One hidden part under a mower's top carries hatch, stop button and a shell stop. Datum: ground under the rear axle, mm.

- Shell: 4.2 screws (8,±108), (−52,±108), seats z 233.
- Hatch: 5 mm pins at x −1, z 262.5, |y| 56 to 65; arms 3.8 thick at y ±57 swing below the pins and must stop at x −15, z 230, when open 90°. Magnets 6×3 at (−97,±74), 0.5 under z 253. Pegs on the panel above end at z 265.3, 0.3 over the pins, and keep them in place.
- Stop button: 9 mm stem at (−123,0), 7.8 stems at (−123,±24), travel 5, shoulder z 251 at rest. Springs 10.8 wide stand on z 233; retaining washers stop at z 222. Snap-in switches 16×6.4 at (−123,±13), 3 mm panel.
- Keys, display and main switch below: x −85 to −27 (the display's visible part ends at −30), y −52 to 54, up to z 227.
- Foam ring on the chassis: 44 wide at (12,0), z 224 to 244. It must stop the shell after 6 forward or sideways, about 300 N, yet allow 12 backward.

Hinge, button and switches need true positions, so I choose PC-ABS, which shrinks little, and one two-plate moulding. The base is a 3 mm plate from z 230 to 233 with a window over keys, display and main switch.

An oval collar surrounds the foam ring. It leaves 3 at the sides and behind; the foam gives the other 3. In front it leaves 13, so the 12 mm backward travel stays free. The collar is rounded into the plate, because this is where 300 N arrives.

The hinge pins drop into cradles open at the top, each braced by a cross rib. A notch in the plate lets the arm through and ends at x −15, where it stops the open hatch.

The button's middle stem runs in a sleeve from z 222 to 246. Its 24 mm length holds the button's tilt to about 1°, and its top stops the shoulder after 5. Dry, it can still jam: the button is 78 wide, and pressed at its end, 39 off centre, it slides only while friction stays under 24 / (2 × 39) = 0.31, which its ASA on PC-ABS can exceed. I therefore have the sleeve packed with a silicone grease, which PC-ABS and ASA both withstand, just before the button goes in. Greased, the two slide at about 0.15, half the limit, and 1 − 0.15 × 2 × 39 / 24 = 0.51 of a push at the very end is left to move the button. That friction is a handbook value, so the first buttons are to be pressed at both ends. The outer stems have looser holes, so only the sleeve guides.

The part in CadQuery (millimetres):

```python
"""Hatch frame."""

import math
import cadquery as cq

WALL = 3  # the large mouldings
DRAFT = 1
CORNER_R, ROOT_R = 1.5, 0.8  # inside corners where two walls meet, and at the roots of bosses and thick ribs
SCREW_HOLE = 4.6
FRAME_SCREWS, FRAME_Z = [(8, 108), (-52, 108)], 233
HINGE_X = -1
HINGE_Z = 262.5
HINGE_Y = 57
HATCH_REST = (-97, 74)
HATCH_REST_Z = 253
HATCH_TOOTH = (33, -14)
MAGNET_SINK = 0.5  # the hatch's magnets lie so deep in their bosses
STOP_X = -123
STOP_STEM_Y = 24
STOP_GUIDE_Z, STOP_SEAT_Z, STOP_SLEEVE_TOP = 222, 249, 246
STOP_SWITCH = (16, 6.4, 9.5)
STOP_SWITCH_Y = 13
HEAD_ON = 12
BUFFER = (16, 44, 20)
BUFFER_GAP = 3
TOWER_X = 12


def both(points):
    """Each plan point and its twin on the other side."""
    return [(x, side * y) for x, y in points for side in (1, -1)]


def paired(body):
    return body.mirror("XZ", union=True)


def lean(height, draft=DRAFT):
    return abs(height) * math.tan(math.radians(draft))


def post(d, tip, root, at=(0, 0), draft=0.6):
    """A drafted boss or core pin along z, d across at its tip."""
    cone = cq.Solid.makeCone(
        d / 2,
        d / 2 + lean(root - tip, draft),
        abs(root - tip),
        cq.Vector(at[0], at[1], tip),
        cq.Vector(0, 0, math.copysign(1, root - tip)),
    )
    return cq.Workplane(obj=cone)


def pin(d, mouth, end, at=(0, 0)):
    """A core pin along z, d across at the mouth of its hole."""
    return post(d - 2 * lean(end - mouth, 0.55), end, mouth, at, 0.55)


def level_edges(z, x0, x1, y0, y1):
    """Selects the edges on the level z that lie within a plan area."""
    return cq.selectors.BoxSelector((x0, y0, z - 0.1), (x1, y1, z + 0.1), boundingbox=True)


def outline(points, r=0, grow=0, z=0):
    """A level outline through corner points (counter-clockwise), moved outward by grow and rounded by r + grow."""
    corners = [cq.Vector(x, y, z) for x, y in points]
    ways = [(b - a).normalized() for a, b in zip(corners, corners[1:] + corners[:1])]
    edges, ends = [], []
    for p, a, b in zip(corners, ways[-1:] + ways[:-1], ways):
        out = cq.Vector(a.y + b.y, -a.x - b.x, 0) * (1 / (1 + a.dot(b)))
        turn = a.cross(b).z / (1 + a.dot(b))
        back = (r + math.copysign(1, turn) * grow) * abs(turn) if r else 0
        ends.append((p + out * grow - a * back, a, p + out * grow + b * back))
    for (start, way, end), following in zip(ends, ends[1:] + ends[:1]):
        if r:
            edges.append(cq.Edge.makeTangentArc(start, way, end))
        edges.append(cq.Edge.makeLine(end, following[0]))
    return cq.Wire.assembleEdges(edges)


def block(points, tip, root, r=0, grow=0, draft=DRAFT):
    """A drafted prism along z that has the outline at its tip and widens toward its root."""
    wires = [outline(points, r, grow, tip), outline(points, r, grow + lean(root - tip, draft), root)]
    return cq.Workplane(obj=cq.Solid.makeLoft(wires, True))


def box(x0, x1, y0, y1):
    return [(x0, y0), (x1, y0), (x1, y1), (x0, y1)]


def rib(a, b, tip, root, t=1.6):
    """A drafted rib between two plan points."""
    a, b = cq.Vector(*a), cq.Vector(*b)
    side = cq.Vector(a.y - b.y, b.x - a.x, 0).normalized() * (t / 2)
    return block([(p.x, p.y) for p in (a - side, b - side, b + side, a + side)], tip, root, draft=0.6)


def buffer_room(rear, front, tip, root, grow=0):
    """The oval in which a buffer stands free, between the middles of its round ends."""
    r = BUFFER[1] / 2 + BUFFER_GAP
    return block(box(rear - r, front + r, -r, r), tip, root, r - 0.5, grow, 0.6)


half = [(58, 26), (18, 50), (18, 116), (-60, 116), (-76, 86), (-108, 86), (-138, 42)]
under, cradle_y, middle, sunk = FRAME_Z - WALL, HINGE_Y + 4.6, (STOP_X, 0), HATCH_REST_Z - 3 - MAGNET_SINK
slot = (
    cq.Workplane("XZ", origin=(HINGE_X, 0, HINGE_Z))
    .polyline([(-2.9, 6), (-2.65, -1.2), (-1.2, -2.6), (1.2, -2.6), (2.65, -1.2), (2.9, 6)])
    .close()
    .extrude(300, both=True)
)
notch = block(box(HINGE_X + HATCH_TOOTH[1], 30, HINGE_Y - 4, HINGE_Y + 2.6), under, FRAME_Z + 1, draft=0)
oval, (length, width, _) = (TOWER_X, TOWER_X + HEAD_ON + 1 - BUFFER_GAP), STOP_SWITCH  # in a head-on collision the collar stays clear of the foam ring
side_rib = rib((HATCH_REST[0] - 8, HATCH_REST[1]), (14, HATCH_REST[1]), FRAME_Z + 13, under + 1, 2)
cross_rib = rib((-104, -HATCH_REST[1] - 3), (-104, HATCH_REST[1] + 3), FRAME_Z + 12, under + 1)

# cradle of the hatch's pin, with a fillet where it stands on the frame
slab = cq.Workplane("XY", origin=(HINGE_X, HINGE_Y, FRAME_Z)).rect(100, 100).extrude(-20)
cradle = (
    rib((HINGE_X - 9, cradle_y), (HINGE_X + 9, cradle_y), HINGE_Z + 2, under + 1, 3)
    .union(rib((HINGE_X, cradle_y), (HINGE_X, HATCH_REST[1] + 3), HINGE_Z - 6, under + 1, 2))
    .edges(cq.selectors.BoxSelector((HINGE_X - 2, cradle_y + 1, 235), (HINGE_X + 2, cradle_y + 3, 250)))
    .fillet(CORNER_R)
)
cradle = (
    slab.union(cradle)
    .edges(level_edges(FRAME_Z, HINGE_X - 12, HINGE_X + 12, cradle_y - 5, HATCH_REST[1] + 6))
    .fillet(ROOT_R)
    .cut(slab)
    .cut(slot)
    .cut(notch)
)

frame = (
    block(half + [(x, -y) for x, y in half[::-1]], FRAME_Z, under, 6)
    .cut(block(box(-100, -30, -62, 62), under - 1, FRAME_Z + 1, 6))  # window over the keypad
    .cut(paired(notch))  # notches for the hinge teeth
)

# collar around the buffer
frame = (
    frame.union(buffer_room(*oval, FRAME_Z + 9, under + 1, WALL))
    .edges(level_edges(FRAME_Z, -20, 54, -32, 32))
    .fillet(CORNER_R)
    .cut(buffer_room(*oval, FRAME_Z + 10, under - 1))
)

# ribs and bosses on top
frame = (
    frame.union(paired(side_rib.union(post(9, HATCH_REST_Z, under + 1, HATCH_REST))))
    .union(post(14, STOP_SLEEVE_TOP, under + 1, middle))
    .edges(
        level_edges(FRAME_Z, -107, 16, 68, 80)
        + level_edges(FRAME_Z, -107, 16, -80, -68)
        + level_edges(FRAME_Z, STOP_X - 9, STOP_X + 9, -9, 9)
    )
    .fillet(ROOT_R)
    .union(cross_rib)
    .cut(paired(cq.Workplane("XY", origin=(*HATCH_REST, sunk)).circle(6.1 / 2).extrude(HATCH_REST_Z - sunk)))
    .cut(paired(pin(5.4, under - 1, sunk - 2, HATCH_REST)))
    .union(paired(cradle))
)

# guides of the stop buttons
frame = (
    frame.union(paired(post(12.6, STOP_GUIDE_Z, under + 1, (STOP_X, STOP_STEM_Y))))
    .union(post(13.6, STOP_GUIDE_Z, under + 1, middle))
    .edges(level_edges(under, STOP_X - 9, STOP_X + 9, -STOP_STEM_Y - 9, STOP_STEM_Y + 9))
    .fillet(ROOT_R)
    .cut(paired(post(8.7, STOP_GUIDE_Z - 1, FRAME_Z + 1, (STOP_X, STOP_STEM_Y))))
    .cut(post(9.4, STOP_GUIDE_Z - 1, STOP_SEAT_Z, middle))  # the long sleeve guides the button, packed with silicone grease so that it can't jam
)

switches = (
    cq.Workplane("XY", origin=(0, 0, under))
    .pushPoints(both([(STOP_X, STOP_SWITCH_Y)]))
    .rect(length + 0.4, width + 0.4)
    .extrude(WALL)
)
screws = (
    cq.Workplane("XY", origin=(0, 0, under))
    .pushPoints(both(FRAME_SCREWS))
    .circle(SCREW_HOLE / 2)
    .extrude(WALL)
)
frame = frame.cut(switches).cut(screws)  # the stop switches snap in

result = frame
```
